This body joins the two end castings of a servo motor and holds its wound steel core; 5,000 are needed a year. Measured from its front face, the rear face lies at 160 mm. Seen from the rear, x runs to the right and y up, and angles run from x toward y. Each end takes a pilot 90.96 mm across and 7 long with an 88 x 1.5 O-ring, four M4 screws at x ±28.5, y ±43 that reach in up to 14.3 mm, and a 3 mm dowel at y −25.5 (x −44 in front, +44 behind). The core, 90.1 mm across, lies from 72 to 147 mm and must hold 16 Nm at 100 °C. Ahead of it, from 22 mm on, a lead duct 4 mm wide at 150° reaches a radius of 44.8 mm. The rear casting is 98 mm square with corners on a 124 circle. Behind the front joint, four M8 x 20 screws are entered on a 115 circle, on the diagonals. Oil and water splash the outside.

The outline hardly changes along the length, so I extrude it in 6063-T6, with the duct's groove in the section, then saw, turn, mill, drill, tap and paint it.

- The core drops in from the rear through a 91 mm register into a 90 mm bore. It stops at 72 mm, where the bore narrows to 88.
- The 0.1 mm of interference shrinks by 90 × 11e-6 × 80 K = 0.08 at 100 °C. The 0.02 left, in a 4 mm wall, gives 1.4 MPa and about 200 Nm. That is at nominal size: an H7 bore may be 0.035 larger, which leaves nothing. So the core goes in on retaining compound, which needs to carry only 0.02 MPa for the 16 Nm.
- Four ball-ended scallops, 19 mm wide and 35 long, take the 28 mm overall length of an M8 x 20 screw. They leave 3 mm to the front register but only 1.1 mm to the M4 threads, the thinnest place.
- The corners are turned to a 112 circle and rise through a 10 mm radius to 124 at the rear, to meet the casting there.
- M4 threads are 16 mm deep, and the dowel holes are 2.98 mm for a press fit.
- The duct's groove goes to a radius of 45.12 mm. An extruded face can lie some 0.3 off the turned axis, so in a groove to 44.9, only 0.1 past the duct, the duct could jam as the core drops in. At 45.12 the floor clears the duct by 0.32, and the groove's corners, at 45.18, stay 0.32 short of the registers' 45.5, where the O-rings seal; the shallow track that this leaves in the core's seat does no harm.

The part in FreeCAD (millimetres):

```python
"""Housing. Its front face lies at z = 0, and Z points to the rear; names that end in _AT count from the motor's mounting face, FLANGE_T ahead of it."""

import math
import FreeCAD as App
import Part
from FreeCAD import Vector

FLANGE_T = 10
TIE_X, TIE_Y = 28.5, 43
REGISTER_D = 91
PILOT_L = 7
REGISTER_L = PILOT_L + 0.5
DOWEL_XY = (44, -25.5)
DOWEL_SEAT_D = 2.98
FRONT_DOWEL_XY = (-DOWEL_XY[0], DOWEL_XY[1])
LEAD = 0.5  # lead-in chamfer
M4 = 4
M4_TAP = 3.3
BODY = 98
BODY_CORNER_D = 112
REAR_CORNER_D = 124
STEP_AT, STEP_R = 165, 10
RELIEF_D, RELIEF_PCD, RELIEF_END_AT = 19.05, 116, 45
HOUSING_L, HOUSING_BORE_D = 160, 88
TIE_THREAD_L, TIE_HOLE_L, DOWEL_HOLE_L = 16, 18.5, 8
STATOR_D = 90
CORE_AT = 82
NOTCH_ANGLE = 150
DUCT_GROOVE_W, DUCT_GROOVE_R = 4.6, 45.12  # extruded in the housing, 0.32 clear of duct and registers; the duct runs into it and clocks the stator
TIES = [(sx * TIE_X, sy * TIE_Y) for sx, sy in ((1, 1), (-1, 1), (-1, -1), (1, -1))]


def slope(height, angle):
    return height * math.tan(math.radians(angle))


def turned(points, via=None):
    """An outline of (radius, z) points, turned about Z; it closes with a line, or with an arc through via."""
    points = [Vector(r, 0, z) for r, z in points]
    if via:
        closing = Part.Arc(points[-1], Vector(via[0], 0, via[1]), points[0]).toShape()
    else:
        closing = Part.makeLine(points[-1], points[0])
    outline = Part.Wire(Part.makePolygon(points).Edges + [closing])
    return Part.Face(outline).revolve(Vector(0, 0, 0), Vector(0, 0, 1), 360)


def register(face, way):
    """The bore that takes a pilot, from its mouth to its floor."""
    r = REGISTER_D / 2
    return [(r + LEAD, face), (r, face + way * 2 * LEAD), (r, face + way * REGISTER_L)]


def blind_hole(drill_d, depth, thread_d=0, thread_l=0):
    """A drilled hole down from z = 0, with its point, its chamfer and its thread."""
    r, mouth = drill_d / 2, (thread_d or drill_d) / 2
    thread = [(mouth, -thread_l), (r, -thread_l)] if thread_d else []
    return turned([(0, 0), (mouth + 0.3, 0), (mouth, -0.3), *thread, (r, -depth), (0, -depth - slope(r, 20))])


def spots(places, z, way):
    """Placements at z that look along Z (1) or against it (-1)."""
    turn = App.Rotation(Vector(1, 0, 0), 0 if way > 0 else 180)
    return [App.Placement(Vector(x, y, z), turn) for x, y in places]


STEP_Z, SEAT_Z = STEP_AT - FLANGE_T, CORE_AT - FLANGE_T
BLEND_L = math.sqrt(STEP_R ** 2 - (STEP_R - (REAR_CORNER_D - BODY_CORNER_D) / 2) ** 2)
RELIEF_Z = RELIEF_END_AT - FLANGE_T - RELIEF_D / 2
HOUSING_FRONT_BORE = [*register(0, 1), (HOUSING_BORE_D / 2, REGISTER_L)]
HOUSING_REAR_BORE = [*register(HOUSING_L, -1), (STATOR_D / 2, HOUSING_L - REGISTER_L - 2 * LEAD), (STATOR_D / 2, SEAT_Z), (HOUSING_BORE_D / 2, SEAT_Z)]

waist, full = BODY_CORNER_D / 2, REAR_CORNER_D / 2
housing = Part.makeBox(BODY, BODY, HOUSING_L, Vector(-BODY / 2, -BODY / 2, 0))

# the corners are turned down, up to the rear block
half_blend = math.asin(BLEND_L / STEP_R) / 2
blend_mid = (waist + STEP_R * (1 - math.cos(half_blend)), STEP_Z - BLEND_L + STEP_R * math.sin(half_blend))
corners = turned(
    [(full, STEP_Z), (full, HOUSING_L), (0, HOUSING_L), (0, 0), (waist, 0), (waist, STEP_Z - BLEND_L)],
    via=blend_mid,
)
housing = housing.common(corners)

# the duct's groove
groove = Part.makeBox(DUCT_GROOVE_R, DUCT_GROOVE_W, HOUSING_L, Vector(0, -DUCT_GROOVE_W / 2, 0))
groove.rotate(Vector(0, 0, 0), Vector(0, 0, 1), NOTCH_ANGLE)
housing = housing.cut(groove)

housing = housing.cut(turned([(0, 0), *HOUSING_FRONT_BORE, *HOUSING_REAR_BORE[::-1], (0, HOUSING_L)]))

# room for the mounting bolts
relief_r = RELIEF_D / 2
relief = turned(
    [(0, RELIEF_Z + relief_r), (0, 0), (relief_r, 0), (relief_r, RELIEF_Z)],
    via=(relief_r * math.sqrt(0.5), RELIEF_Z + relief_r * math.sqrt(0.5)),
)
relief.translate(Vector(RELIEF_PCD / 2, 0, 0))
for angle in (45, 135, 225, 315):
    housing = housing.cut(relief.rotated(Vector(0, 0, 0), Vector(0, 0, 1), angle))

tie_hole = blind_hole(M4_TAP, TIE_HOLE_L, M4, TIE_THREAD_L)
for spot in spots(TIES, 0, -1) + spots(TIES, HOUSING_L, 1):
    housing = housing.cut(tie_hole.transformed(spot.toMatrix()))

dowel_hole = blind_hole(DOWEL_SEAT_D, DOWEL_HOLE_L)
for spot in spots([FRONT_DOWEL_XY], 0, -1) + spots([DOWEL_XY], HOUSING_L, 1):
    housing = housing.cut(dowel_hole.transformed(spot.toMatrix()))

result = housing.removeSplitter()
Part.show(result)
```
